A gimbal motor's aluminium shaft is held in its two ball bearings by a nut, which also turns the target of a magnetic encoder. Heights are from the face of the bearing's inner ring, outward.

- Inner ring: 19.2 mm outside. Press on this ring only.
- Shaft thread: M14 × 1, from 1 to 9.5 mm.
- On two of the gimbal's three motors a retaining clip sits on the shaft at 6.6 mm; the nut must end before it.
- Encoder target: a ring with a 21.05 mm bore, glued on between 0.8 and 3 mm. The fixed reader around it is 3 mm high. In the pan and tilt motors all this lies in a recess 32 mm across and 5 mm deep, which leaves no room for a spanner from the side.
- Tightening torque: 5 N m.
- The nut must not disturb the encoder's field or seize on the shaft.
- 600 a year.

In the recess, the nut can only be turned from its end. So it is round, with two 2 mm holes, 3 mm deep and 17.5 mm apart, for a pin spanner. At 5 N m each pin pushes with 286 N.

The body is 21 mm across to carry the encoder ring. For the last 0.8 mm toward the bearing it steps down to 19 mm, just inside the inner ring's edge, so nothing rubs on the shield. It is 6.5 mm long, which leaves 0.1 mm to the clip: where there is one, a loosened nut can hardly move.

303 stainless is practically non-magnetic, so it leaves the encoder alone. It is also less likely to seize on an aluminium thread than aluminium would be. Thread, nose and outside are turned in one chucking, which keeps the pressing face square and the encoder ring central. Then the nut is parted off and faced.

The model, in build123d:

```python
"""Hub nut. Tightened to 5 N m with a pin spanner: it clamps both inner rings and the spacer between them.
The face of the bearing's inner ring is at z = 5, and outward is -z."""

from math import acos, sin, tan
from build123d import *

SIDES = (-1, 1)
DRIVE_RECESS = 5
DRIVE_THREAD = 14  # M14 x 1


def outline(corners, mirrored=False):
    """A face through corners (x, y) or (x, y, radius); mirrored: the corners are its half on +y."""
    if mirrored:
        corners = [*corners, *[(c[0], -c[1], *c[2:]) for c in reversed(corners) if c[1]]]
    turns = []
    for k, corner in enumerate(corners):
        before, here, after = (Vector(c[:2]) for c in (corners[k - 1], corner, corners[(k + 1) % len(corners)]))
        u, v, r = (before - here).normalized(), (after - here).normalized(), sum(corner[2:])
        half = acos(u.dot(v)) / 2
        turns.append([here + u * r / tan(half), here + (u + v).normalized() * r * (1 / sin(half) - 1), here + v * r / tan(half)] if r else [here])
    edges = []
    for turn, following in zip(turns, turns[1:] + turns[:1]):
        edges += [Edge.make_three_point_arc(*turn)] if len(turn) > 1 else []
        edges.append(Edge.make_line(turn[-1], following[0]))
    return Face(Wire(edges))


def facing(point, way):
    return Plane(origin=point, z_dir=way).location


def drill(d, points, way, depth):
    """Cuts holes from the points along way, in the open part."""
    with Locations(*[facing(p, way) for p in points]):
        Cylinder(d / 2, depth, align=(Align.CENTER, Align.CENTER, Align.MIN), mode=Mode.SUBTRACT)


def spin(profile):
    """Revolves corners (r, z) or (r, z, radius) about z, in the open part."""
    revolve(Plane.XZ * outline(profile), Axis.Z)


Z = Vector(0, 0, 1)
NUT_END = -1.5
NUT_D = 21
NUT_PINS = 2

thread, r = DRIVE_THREAD / 2, NUT_D / 2
with BuildPart() as nut:
    spin([(thread, NUT_END), (r - 0.3, NUT_END), (r, NUT_END + 0.3), (r, DRIVE_RECESS - 0.8), (9.5, DRIVE_RECESS - 0.8), (9.5, DRIVE_RECESS),
        (thread, DRIVE_RECESS)])
    drill(NUT_PINS, [(s * (thread + r) / 2, 0, NUT_END) for s in SIDES], Z, 3)

result = nut.part
```
